Behind the two jaws of a rivet gun's chuck sits a small plunger that keeps them pressed forward and spreads them when the tool opens. Its datum is the bottom of the V that the jaws' rear faces form, each face 30° from square. The closed jaws are 7.8 mm across. The surrounding bore reaches its full 10 mm at 1.3 mm behind the datum.

A compression spring, 9 mm outside and 7 mm inside, pushes from behind with 20 to 27 N. Its far end rests on a fixed face 36.15 mm behind the datum, and its fitted length is to be 27.15 mm. The plunger moves 4.3 mm toward that face at each opening. Spent mandrels of up to 2.95 mm must fall through the middle. Annual quantity 50,000; mandrel stubs scrape through at every rivet.

The front is a wedge with two 30° faces that match the jaws' V, so the spring's push drives the jaws forward and apart. Jaws and mandrels rub on it, so it is 16MnCr5, case-hardened and blackened.

Everything else is round steps, which a header forms quickly. The nose is 8 mm across, enough to cover the closed jaws. The head behind it is 9.75 mm and guides the plunger in the 10 mm bore. The spring bears on the head's rear, 9 mm behind the wedge's ridge, which leaves it the 27.15 mm asked for.

A 6 mm tail runs on inside the spring to 26 mm and keeps it straight. At full travel it ends 5.8 mm short of the fixed face. The drilled passage is 3.5 mm, 0.55 mm over the thickest mandrel. The wedge is milled before hardening, with two plain cuts.

The part in CadQuery (millimetres):

```python
"""Pusher."""

import math

import cadquery as cq

CASE_BORE = 10
WEDGE = 30
PUSHER_NOSE, PUSHER_HEAD, PUSHER_TAIL = (8, 4), (CASE_BORE - 0.25, 9), (6, 26)  # (diameter, where it ends)
PASSAGE = 3.5


def pusher_profile():
    """(radius, z) from the wedge to the tail's end."""
    (nose, a), (head, b), (tail, c) = [(d / 2, z) for d, z in (PUSHER_NOSE, PUSHER_HEAD, PUSHER_TAIL)]
    return [(nose, 0), (nose, a - 0.9), (head, a), (head, b), (tail + 0.4, b), (tail, b + 0.4), (tail, c - 0.5), (tail - 0.5, c)]


# A hollow plunger whose wedge spreads the jaws
rise = CASE_BORE * math.tan(math.radians(WEDGE))
below_wedge = (
    cq.Workplane("YZ")
    .polyline([(0, 0), (CASE_BORE, rise), (CASE_BORE, -1), (-CASE_BORE, -1), (-CASE_BORE, rise)])
    .close()
    .extrude(CASE_BORE, both=True)
)
pusher = (
    cq.Workplane("XZ")
    .polyline([(PASSAGE / 2, 0), *pusher_profile(), (PASSAGE / 2, PUSHER_TAIL[1])])
    .close()
    .revolve(360, (0, 0, 0), (0, 1, 0))
    .cut(below_wedge)
)

result = pusher
```
